A drone's tail surface swings 25° each way on a 3 mm carbon rod, and this part holds the rod partway along the fin, 15.5 mm behind the middle of a 1.5 mm ABS spar. The spar has a slot 6.6 mm high and 3.2 mm wide, level with the rod; the skins leave 14 mm of height at the spar, and the moving surface is cut away over 5.4 mm of the rod's length. The load is about 5 N in any direction across the rod, the rod has to pull out for repairs, and 480 parts are needed a year.

The eye has to reach back from a thin spar and stay narrow where the surface swings past it. At 3 mm thick it leaves 1.2 mm on each side within the cut-away, which covers tolerance and growth.

The head is 6.4 mm round with a 3.2 mm bore, so the rod turns and slides freely in the nylon. Printing can close the bore by as much as this 0.2 mm of play, so a 3.2 mm drill is run through each eye before it is bonded. Both mouths of the bore are flared 0.4 mm, because the rod is threaded blind through several eyes in a row.

Toward the spar the arm widens to a foot 12 mm high, which stands on the spar's rear face and keeps the eye from tilting. A tongue 6.4 mm high fills the slot and is bonded there.

PA12 runs well on carbon. The part is tiny, so hundreds print in one batch without a mould.

CAD program (FreeCAD, mm):

```python
"""Fin eye. The origin lies on the rod's axis; X runs along the rod and Y aft, so the spar's middle is at y = -15.5."""

import FreeCAD as App
import Part
from FreeCAD import Vector

WEB_T = 1.5
HINGE_D = 3
FIN_WEB = 15.5


def bar(d, start, end):
    way = end - start
    return Part.makeCylinder(d / 2, way.Length, start, way)


def bore(d, start, end, lead=0.4):
    """A hole from start to end with a lead-in at start."""
    return bar(d, start, end).fuse(Part.makeCone(d / 2 + lead, d / 2, lead, start, end - start))


FIN_EYE_T = 3
FIN_EYE_H = 6.4
HINGE_BORE = HINGE_D + 0.2
web = FIN_WEB
thick = FIN_EYE_T
high = FIN_EYE_H
foot = 12

x = -thick / 2
outline = Part.makePolygon([
    Vector(x, 0, high / 2),
    Vector(x, -high / 2, high / 2),
    Vector(x, WEB_T / 2 - web, foot / 2),
    Vector(x, WEB_T / 2 - web, high / 2),
    Vector(x, -web - WEB_T / 2, high / 2),
    Vector(x, -web - WEB_T / 2, -high / 2),
    Vector(x, WEB_T / 2 - web, -high / 2),
    Vector(x, WEB_T / 2 - web, -foot / 2),
    Vector(x, -high / 2, -high / 2),
    Vector(x, 0, -high / 2),
])
nose = Part.Arc(Vector(x, 0, -high / 2), Vector(x, high / 2, 0), Vector(x, 0, high / 2)).toShape()
part = Part.Face(Part.Wire(outline.Edges + [nose])).extrude(Vector(thick, 0, 0))
for side in (1, -1):
    part = part.cut(bore(HINGE_BORE, Vector(side * thick / 2, 0, 0), Vector(0, 0, 0)))

result = part
Part.show(result)
```
